- Top plate of a driverless transfer cart's welded frame. A crane sets the load on it, over a glued rubber mat.
- Load: 5,000 kg on a base of 2.0 × 1.2 m or more.
- Datum: plate centre, x lengthwise, y across.
- Upright plates carry it from below: lengthwise at y = ±460 and ±610, crosswise at x = 0, ±456, ±716 and ±1,284. The largest open panel is 560 × 910 mm.
- End plates have their outer faces at x = ±1,497, side plates at y = ±997. Skirts lie against these faces and cover the deck's edge; their corner bends have a 3 mm inside radius.
- Four doors each turn at the top on a hardened 6 m6 pin, pressed in at (±432, ±990).
- Indoor use; 24 a year.

The load presses with 49,000 N / 2.4 m² = 20 kPa. I treat the largest panel as a strip fixed at both ends over 560 mm. In 10 mm plate that gives 32 MPa and 0.3 mm of sag. A 6 mm plate would also carry it, but would sag about 1.4 mm.

S355 welds readily to the frame, and one laser-cut sheet of 2,994 × 1,994 mm needs no joint. Its edges end flush with the end and side plates, so the skirts lie flat. The corners have a 4 mm radius, which clears the skirts' 3 mm bends.

The four pin holes are 5.98 mm, a press fit for the pins, with 4 mm of steel left to the edge. They are reamed after welding, because heat would pull finished holes out of line with the lower hinges.

The part in CadQuery (millimetres):

```python
"""Deck plate."""

import cadquery as cq

LENGTH = 3000
WIDTH = 2000
DECK_T = 10
SKIRT_T = 3
FRAME_X, FRAME_Y = LENGTH / 2 - SKIRT_T, WIDTH / 2 - SKIRT_T
DOOR_T = 2
PIVOT_X = 432
HINGE_BAR = 16
PIN_D = 6
UPPER_PIN_HOLE = PIN_D - 0.02
PIVOT_Y = WIDTH / 2 - DOOR_T - HINGE_BAR / 2

result = (
    cq.Workplane("XY")
    .box(2 * FRAME_X, 2 * FRAME_Y, DECK_T, centered=(True, True, False))
    .edges("|Z")
    .fillet(SKIRT_T + 1)
    .faces(">Z")
    .workplane(origin=(0, 0, DECK_T))
    .rarray(2 * PIVOT_X, 2 * PIVOT_Y, 2, 2)
    .hole(UPPER_PIN_HOLE)  # the doors' upper pins
)
```
